The robot's upper frame has two upright aluminium profiles on its right side, 30 mm wide and 340 mm apart between centres. They run from 353 to 745 mm above the floor and have slots for M5 nuts. Left alone, this pair would lean like a parallelogram when somebody pushes the robot's top from behind. Through the leverage of the tall top, about 250 N reaches this side.

Please design one piece that stops the leaning and also carries a circuit board. The board is 130 × 80 mm, with M3 fixings on 120 × 70 mm, and its middle sits midway between the uprights at 560 mm height. It faces outward, with its back 10 mm out from the uprights' outer faces, and needs 7 mm of air behind it. Harnesses will be held on both faces with stick-on mounts 19 mm square, so leave flat room. Dry interior; ten a year.

A flat sheet is stiff in exactly the direction of the lean, so one plate does both jobs. It is 3 mm 5052 aluminium, laser-cut with no bends.

It measures 370 × 280 mm, which covers both uprights to their outer edges. Four 5.5 mm holes on 340 × 240 mm take M5 screws into the slots. The 250 N push over the uprights' 392 mm makes 98 Nm. Each screw then carries 98,000 / 240 / 2 = 204 N sideways and 98,000 / 340 / 2 = 144 N along its upright. Clamped slot nuts carry that easily.

Four 4.2 mm holes on 120 × 70 mm take M3 standoffs, 10 mm long and pressed in flush from the inner face, so the board goes on from outside without nuts. The sheet takes up 3 mm of their length, which leaves 7 mm of air. I leave the rest of the sheet uncut: it is the flat room that the cable mounts need.

The model, in build123d:

```python
"""Signal plate. The origin is level with the board's middle, on the face that lies on the uprights; y is up and z points outward."""

from build123d import *

PROFILE = 30
UPRIGHT_Y = (-120, 220)
SIDE_PLATE_Z = (420, 700)
IO_BOARD = (130, 80)
CLEAR = {3: 3.4, 4: 4.5, 5: 5.5, 6: 6.6, 8: 9, 10: 11}


def corners(length, width, x=0, y=0):
    return [(x + i * length / 2, y + j * width / 2) for i in (-1, 1) for j in (-1, 1)]


def holes(d, spots):
    """Round holes in the open sketch."""
    with Locations(*[tuple(spot)[:2] for spot in spots]):
        Circle(d / 2, mode=Mode.SUBTRACT)


def board_holes(size):
    return corners(size[0] - 10, size[1] - 10) + ([(0, -25), (0, 25)] if size[0] > 150 else [])


board = IO_BOARD

span, (low, high) = UPRIGHT_Y[1] - UPRIGHT_Y[0], SIDE_PLATE_Z
with BuildPart() as plate:
    with BuildSketch():
        RectangleRounded(span + PROFILE, high - low, 6)
        holes(CLEAR[5], corners(span, high - low - 40))
        holes(4.2, board_holes(board))
    extrude(amount=3)

result = plate.part
```
